- Lies between four power transistors and diodes and their shared heat sink: it must pass heat and block voltage.
- Datum: middle of the heat sink's length, the board's surface.
- Heat sink: a flat face 96 mm long and 49.5 high.
- Devices: bodies 16 wide, from 4 to 25 up, at ±12 and ±36 along. Each is pressed on by an M3 screw 18.5 up.
- The devices' leads are set for a gap of 0.5 mm between body and sink.
- Heat: up to 7 W a device. Sink temperature: up to 90 °C.
- Voltage: 390 V between the devices' metal backs and the sink.
- It must stay in place while the devices are screwed on.
- 10,000 converters a year.

Four separate pads would mean four chances to misplace one, so a single strip serves all the devices. It is self-adhesive silicone, filled with alumina on glass cloth, and cut with a steel-rule die.

The leads fix the thickness at 0.5 mm. At about 1.5 W/m·K, and taking the whole 16 × 21 body as contact, that is 0.0005 / (1.5 × 0.000336) = 1 K/W, or 7 K at 7 W.

The strip is 96 × 27, from 1 to 28 above the board. It stands out 3 mm below and above the bodies and 4 mm at the ends, so the voltage has to creep round that border. Four 3.4 mm holes let the M3 screws through; the insulation there depends on the devices' own cases and is to be tested. The corners have a 1 mm radius.

The model, in FreeCAD:

```python
"""Primary thermal pad, drawn lying flat: y is the height above the board, and z = 0 is the side on the heat sink."""

import FreeCAD as App
import Part
from FreeCAD import Vector

PAD_T = 0.5
SEAT_Z = 18.5
SEAT_PITCH = 24


def seats(count):
    """Along a heat sink: where the semiconductors are screwed on."""
    return [(i - (count - 1) / 2) * SEAT_PITCH for i in range(count)]


def make_pad(count):
    length = count * SEAT_PITCH
    pad = Part.makeBox(length, 27, PAD_T, Vector(-length / 2, SEAT_Z - 4 - 27 / 2, 0))
    corners = [e for e in pad.Edges if abs(e.tangentAt(e.FirstParameter).z) > 0.99]
    pad = pad.makeFillet(1, corners)
    holes = [Part.makeCylinder(1.7, PAD_T + 2, Vector(x, SEAT_Z, -1)) for x in seats(count)]
    return pad.cut(holes)


result = make_pad(4)
Part.show(result)
```
